Where the wire rings of a lantern's guard cross its upright strips, a small clip ties them together.

- Wire: 3.5 mm, lying across the strip and straight for about 6 mm, then bending away on a 7 mm radius.
- Strip: sheet steel with a flat outer face 4.9 mm wide. It runs on above and below the wire.
- At some crossings the wire's two ends meet, and the clip must hold both.
- Load: 40 N along the strip, all on one clip at worst.
- Hands touch it; it sees rain and knocks.
- Six to a lantern: 300,000 a year, so seconds of handling count.

At 300,000 a year this should be a plain strip with a few bends. It comes off a progressive tool in 0.46 mm DC01 steel, and is tumbled, tinned for soft solder, and painted after assembly.

The middle is a half-round saddle, 3.56 mm wide inside, which leaves the wire 0.03 mm at each side for solder to creep in. It is 6 mm wide, as much as the wire's straight allows, so it covers both ends where they meet.

Two feet lie on the strip, above and below the wire, and make the clip 12 mm long. Each touches over about 3.3 x 4.9 mm. The 40 N then shears 32 mm² of solder at 1.25 MPa, which is low enough for soft solder. The bends into the feet have an inside radius of one thickness.

The part in FreeCAD (millimetres):

```python
"""Guard clip."""

import math

import FreeCAD as App
import Part
from FreeCAD import Vector

SHEET = 0.46
GAP = 0.03  # left for solder
GUARD_D = 3.5
CLIP_W, CLIP_L = 6, 12

r = GUARD_D / 2 + GAP
bend = 2 * SHEET
arch_y = GUARD_D / 2


def line(start, end):
    return Part.LineSegment(Vector(*start, 0), Vector(*end, 0)).toShape()


def arc(start, middle, end):
    return Part.Arc(Vector(*start, 0), Vector(*middle, 0), Vector(*end, 0)).toShape()


# middles of the bends, measured from the bend centres
m_in = bend * math.sqrt(0.5)
m_out = (bend - SHEET) * math.sqrt(0.5)

profile = Part.Wire([
    # inside of the clip, left to right
    line((-CLIP_L / 2, 0), (-r - bend, 0)),
    arc((-r - bend, 0), (-r - bend + m_in, bend - m_in), (-r, bend)),
    line((-r, bend), (-r, arch_y)),
    arc((-r, arch_y), (0, arch_y + r), (r, arch_y)),
    line((r, arch_y), (r, bend)),
    arc((r, bend), (r + bend - m_in, bend - m_in), (r + bend, 0)),
    line((r + bend, 0), (CLIP_L / 2, 0)),
    # outside of the clip, right to left
    line((CLIP_L / 2, 0), (CLIP_L / 2, SHEET)),
    line((CLIP_L / 2, SHEET), (r + bend, SHEET)),
    arc((r + bend, SHEET), (r + bend - m_out, bend - m_out), (r + SHEET, bend)),
    line((r + SHEET, bend), (r + SHEET, arch_y)),
    arc((r + SHEET, arch_y), (0, arch_y + r + SHEET), (-r - SHEET, arch_y)),
    line((-r - SHEET, arch_y), (-r - SHEET, bend)),
    arc((-r - SHEET, bend), (-r - bend + m_out, bend - m_out), (-r - bend, SHEET)),
    line((-r - bend, SHEET), (-CLIP_L / 2, SHEET)),
    line((-CLIP_L / 2, SHEET), (-CLIP_L / 2, 0)),
])
profile.translate(Vector(0, 0, -CLIP_W / 2))

result = Part.Face(profile).extrude(Vector(0, 0, CLIP_W))
Part.show(result)
```
